This part closes the left side of a tracked robot's hull, covers the track, and carries that side of the body. Datums: x outward from the centre plane, y rearward from the body's front, z from the ground.

- The hull's floor and end walls end at x = 297. They span y = 6 to 1,094 and z = 98 to 395.
- Three 40 mm cross tubes pass through at y = 310, 545 and 780, z = 140.
- A gearbox adapter with an 87.7 mm pilot centres at y = 898.5, z = 175. It has six M6 threads on a 51 mm radius, the first toward the rear.
- The body rests at z = 395, with four M10 bolts at x = 400, y = 160, 420, 680 and 940. It puts 100 kg on this side, doubled on bumps.
- The track runs from x = 322 to 472, from y = 4 to 1,203 and up to z = 343.

Mud and stones fly up. Five a year.

Wall and track cover can be one piece: 3 mm S235, laser-cut and folded, with no weld along the corner that carries the body. The wall stands at x = 297 to 300, and the cover runs out to x = 500, past the track. It ends with the body at y = 1,100, so the track's last 103 mm stay open behind it. That misses the brief, for mud and stones fly up there too: the cover and its outer lip must run on to y = 1,210, with the rear lip at that end.

Each body bolt brings 490 N at 100 mm from the wall. Over the 260 mm between bolts the sheet has a section modulus of 390 mm³, so it bends at 126 MPa, about half of yield.

The cover's free edges are turned down 20 mm to stiffen them, which still leaves 32 mm above the track. The front and rear lips stop short of the wall and of the outer lip, so that each can be folded separately. The three lips are folded first and the tall wall last.

The tube holes are 40.4 mm, to slip over the tubes before welding. The 88 mm hole centres the gearbox adapter. The part is powder coated with the finished hull.

CAD program (CadQuery, mm):

```python
"""Left hull side. Here x runs to the right, so the part lies at negative x; y and z are the brief's."""

import cadquery as cq

CLEAR = {3: 3.4, 4: 4.5, 5: 5.5, 6: 6.6, 8: 9, 10: 11, 12: 13}
HULL_HALF, HULL_FRONT, HULL_REAR = 300, 6, 1094
HULL_FLOOR, HULL_TOP, HULL_T = 98, 395, 3
FENDER_HALF, FENDER_LIP = 500, 20
STUB_Y = (310, 545, 780)
STUB_Z = 140
CROSS_D = 40
CARCASS = 14
TREAD = 12
BELT_INSIDE = CARCASS + TREAD
SPROCKET_R = 79
SPROCKET = (1098, BELT_INSIDE + SPROCKET_R)
CHAIN_RUN = (-199.5, 70)  # in y and z, from the track's sprocket to the gearbox adapter's centre
JACK = (SPROCKET[0] + CHAIN_RUN[0], SPROCKET[1] + CHAIN_RUN[1])
ADAPTER_PILOT = 88
ADAPTER_BOLT_R = 51
RUNNER_X = 400
BODY_BOLT_Y = (160, 420, 680, 940)

bend = 2 * HULL_T  # outer bend radius; the inner one is HULL_T

# Fender lip, fender and hull wall, bent from one sheet
side = (
    cq.Workplane("XZ", origin=(0, HULL_REAR, 0))
    .moveTo(-FENDER_HALF, HULL_TOP - FENDER_LIP)
    .lineTo(-FENDER_HALF, HULL_TOP - bend)
    .tangentArcPoint((bend, bend))
    .lineTo(-HULL_HALF + HULL_T - bend, HULL_TOP)
    .tangentArcPoint((bend, -bend))
    .lineTo(-HULL_HALF + HULL_T, HULL_FLOOR)
    .lineTo(-HULL_HALF, HULL_FLOOR)
    .lineTo(-HULL_HALF, HULL_TOP - bend)
    .tangentArcPoint((-HULL_T, HULL_T))
    .lineTo(-FENDER_HALF + bend, HULL_TOP - HULL_T)
    .tangentArcPoint((-HULL_T, -HULL_T))
    .lineTo(-FENDER_HALF + HULL_T, HULL_TOP - FENDER_LIP)
    .close()
    .extrude(HULL_REAR - HULL_FRONT)
)

# Front and rear lips of the fender
lip_length = FENDER_HALF - HULL_HALF - 15
front_lip = (
    cq.Workplane("YZ", origin=(-HULL_HALF - bend - lip_length, 0, 0))
    .moveTo(HULL_FRONT + 5, HULL_TOP)
    .lineTo(HULL_FRONT, HULL_TOP)
    .tangentArcPoint((-bend, -bend))
    .lineTo(HULL_FRONT - bend, HULL_TOP - FENDER_LIP)
    .lineTo(HULL_FRONT - HULL_T, HULL_TOP - FENDER_LIP)
    .lineTo(HULL_FRONT - HULL_T, HULL_TOP - bend)
    .tangentArcPoint((HULL_T, HULL_T))
    .lineTo(HULL_FRONT + 5, HULL_TOP - HULL_T)
    .close()
    .extrude(lip_length)
)
rear_lip = front_lip.mirror("XZ", (0, (HULL_FRONT + HULL_REAR) / 2, 0))
side = side.union(front_lip).union(rear_lip)

# Holes in the hull wall: cross tubes, gearbox adapter and its bolts
side = (
    side.copyWorkplane(cq.Workplane("YZ", origin=(-HULL_HALF, 0, 0)))
    .pushPoints([(y, STUB_Z) for y in STUB_Y])
    .circle((CROSS_D + 0.4) / 2)
    .cutBlind(HULL_T)
    .center(*JACK)
    .circle(ADAPTER_PILOT / 2)
    .cutBlind(HULL_T)
    .polarArray(ADAPTER_BOLT_R, 0, 360, 6)
    .circle(CLEAR[6] / 2)
    .cutBlind(HULL_T)
)

# Body bolts through the fender
side = (
    side.copyWorkplane(cq.Workplane("XY", origin=(0, 0, HULL_TOP)))
    .pushPoints([(-RUNNER_X, y) for y in BODY_BOLT_Y])
    .circle(CLEAR[10] / 2)
    .cutBlind(-HULL_T)
)

result = side
```
